This is the frame of a toddler's rolling bird, 400 a year, used indoors in dry and damp rooms. Positions are in mm behind the front axle and above the floor. A 9 mm axle turns at (0, 28.5) and a 6 mm one at (104, 16), between wheels whose inner faces are 37 apart. The front axle carries a 15 wide cam reaching 17 from its centre; fingers need over 12 clear above and behind it. The cam lifts an upright 6.35 rod at x = 0, whose top rises from 144.5 to 153.5. A head with a 37.5 wide cavity swings on two glued 8 mm pegs at (19.5, 141), and its heel sweeps a 16 radius behind them. It lands at height 157.5, 60 ahead of the axle. Forced up 30°, it pushes 580 N on an upright face at x = 9, 154.6 to 159.2 high. A 2 × 12 screw eye enters the chest at height 91.

One piece of maple holds every bearing, peg and stop in line. It is routed from 35 mm board, which leaves 1 mm beside each wheel, and its edges are bevelled 2.5 mm for small hands.

The axle holes are 10 and 7 mm, so swollen wood still turns. The cam's slot is 18 mm wide and open below, so the cam can go in from there. With axle play the cam reaches a height of 46 mm; the roof at 59 leaves 13 mm for a finger. From that roof to the neck's top at 144, a 7.5 mm bore guides the rod over 85 mm.

The pegs go into blind holes 15 mm deep. A 4 mm hole joins them and a 2 mm vent leads out of it, so glue and air can escape.

The crest that stops the head takes 580 N on 4.6 × 30 mm, or 4.2 MPa. The nape is a 15 mm arc about the pegs, 1 mm inside the heel's path. The screw eye's pilot ends 2.3 mm short of the rod bore.

The part in CadQuery (millimetres):

```python
"""Body, lying on its side: x behind the front axle, y above the floor, z from the middle of its thickness."""

import math
import cadquery as cq

GLUE = 0.1  # room on the diameter of a glued dowel
PLAY = 1  # room on the diameter of an axle
FRONT_WHEEL_D, REAR_WHEEL_D = 57, 32
FRONT_AXLE_D, REAR_AXLE_D = 9, 6
WHEELBASE = 104
FRONT_AXLE = (0, FRONT_WHEEL_D / 2)
REAR_AXLE = (WHEELBASE, REAR_WHEEL_D / 2)
BODY_T, BODY_BEVEL = 35, 2.5
EYE = (19.5, 141)  # the head's pivot
MOUTH = 157.5  # height at which the head claps on the lower beak
NECK_TOP = 144
NAPE_R, NAPE_FROM, NAPE_TO = 15, -14, 60  # the nape is an arc about the eye, between these angles
CREST_X = 9  # the neck's upright face inside the head, which is the open stop
LOBE = 15  # height of the body's underside at the front axle
NOTCH_R = 2.5  # under the wing tip, the cutter's radius
PEG_D = 8
PEG_DEPTH = 15  # each peg bottoms in a blind hole of the neck, which sets the room under its head
RELIEF_D, VENT_D, VENT_ANGLE = 4, 2, 70  # spare glue goes between the pegs, and air out under the head
SLOT_W, SLOT_TOP, SLOT_BACK = 18, 59, 37  # roof and back stay over a finger's 12 mm clear of the cam
BORE_D = 7.5
SCREW_D, RING_D = 2, 4
SCREW_L = 12
SCREW_THREAD = 8.4
RING_X, RING_Z = -21.2, 91
SCREW_SEAT = RING_X + RING_D / 2 + SCREW_D + SCREW_L - SCREW_THREAD  # where the thread begins
PILOT_D, PILOT_DEPTH, SHANK_HOLE_D = 1.3, 7.5, 2.1  # the pilot stays short of the rod bore, so that no epoxy gets there


def from_eye(radius, angle):
    return EYE[0] + radius * math.cos(math.radians(angle)), EYE[1] + radius * math.sin(math.radians(angle))


def ramp(x, gap=0):
    """Height of the slope from the nape up to the crest, or of a face that lies gap over it."""
    angle = math.radians(NAPE_TO)
    return EYE[1] + (NAPE_R + gap - (x - EYE[0]) * math.cos(angle)) / math.sin(angle)


NAPE = from_eye(NAPE_R / math.cos(math.radians(NAPE_TO - NAPE_FROM) / 2), (NAPE_FROM + NAPE_TO) / 2)
BODY = [
    (-74, MOUTH, 3), (-57, 148, 20), (-25.5, 136, 55),  # lower beak
    (-11, 116, 20), (-12.5, 101.5, 25), (-19.5, 86, 18), (-13.5, 68, 55),  # throat and chest
    (-13.5, LOBE, 13), (12, LOBE, 12), (21, 23, 15),  # lobe round the front axle
    (93, 26.5, 7),  # belly
    (96, 6.5, 7), (112, 6.5, 7), (113, 26, 5),  # lobe round the rear axle
    (169, 14, 3), (175.5, 33.5, 5),  # tail
    (110.5, 52, NOTCH_R), (118.5, 61, 3), (94.5, 62.5, 40), (58.5, 105.5, 25), (29, 117.5, 17),  # wing and back
    (*NAPE, NAPE_R), (CREST_X, ramp(CREST_X), 3), (CREST_X, NECK_TOP, 5),  # nape and crest
    (-14, NECK_TOP, 8), (-22.5, 152, 10), (-46, MOUTH, 40),  # mouth
]


def outline(corners):
    """Closed polyline through the corners (x, y, radius), each rounded to its radius."""
    points = [cq.Vector(x, y) for x, y, _ in corners]
    wire = cq.Workplane("XY")
    for i, (_, _, radius) in enumerate(corners):
        corner = points[i]
        back = (points[i - 1] - corner).normalized()
        ahead = (points[(i + 1) % len(points)] - corner).normalized()
        half = back.getAngle(ahead) / 2
        reach = radius / math.tan(half)
        start, end = corner + back * reach, corner + ahead * reach
        middle = corner + (back + ahead).normalized() * (radius / math.sin(half) - radius)
        wire = wire.lineTo(start.x, start.y) if i else wire.moveTo(start.x, start.y)
        wire = wire.threePointArc((middle.x, middle.y), (end.x, end.y))
    return wire.close()


body = outline(BODY).extrude(BODY_T / 2, both=True).faces("|Z").edges().chamfer(BODY_BEVEL)
for place, d in ((FRONT_AXLE, FRONT_AXLE_D + PLAY), (REAR_AXLE, REAR_AXLE_D + PLAY), (EYE, RELIEF_D)):
    body = body.cut(cq.Workplane("XY").center(*place).circle(d / 2).extrude(BODY_T, both=True))
for side in (1, -1):  # peg holes
    body = body.cut(
        cq.Workplane("XY", origin=(*EYE, side * BODY_T / 2))
        .circle((PEG_D + GLUE) / 2)
        .extrude(-side * PEG_DEPTH)
    )
vent = (
    cq.Workplane("YZ")
    .circle(VENT_D / 2)
    .extrude(2 * NAPE_R)
    .rotate((0, 0, 0), (0, 0, 1), VENT_ANGLE)
    .translate((*EYE, 0))
)
# cam slot, open below and in front
slot = cq.Workplane("XZ", origin=(0, SLOT_TOP, 0)).slot2D(2 * SLOT_BACK, SLOT_W).extrude(SLOT_TOP)
bore = cq.Workplane("XZ").circle(BORE_D / 2).extrude(-2 * NECK_TOP)  # rod bore
# pilot and shank hole of the screw eye
seat = cq.Workplane("YZ", origin=(SCREW_SEAT, RING_Z, 0))
pilot = seat.circle(PILOT_D / 2).extrude(PILOT_DEPTH)
shank = seat.circle(SHANK_HOLE_D / 2).extrude(-SCREW_L)

result = body.cut(vent).cut(slot).cut(bore).cut(pilot).cut(shank)
```
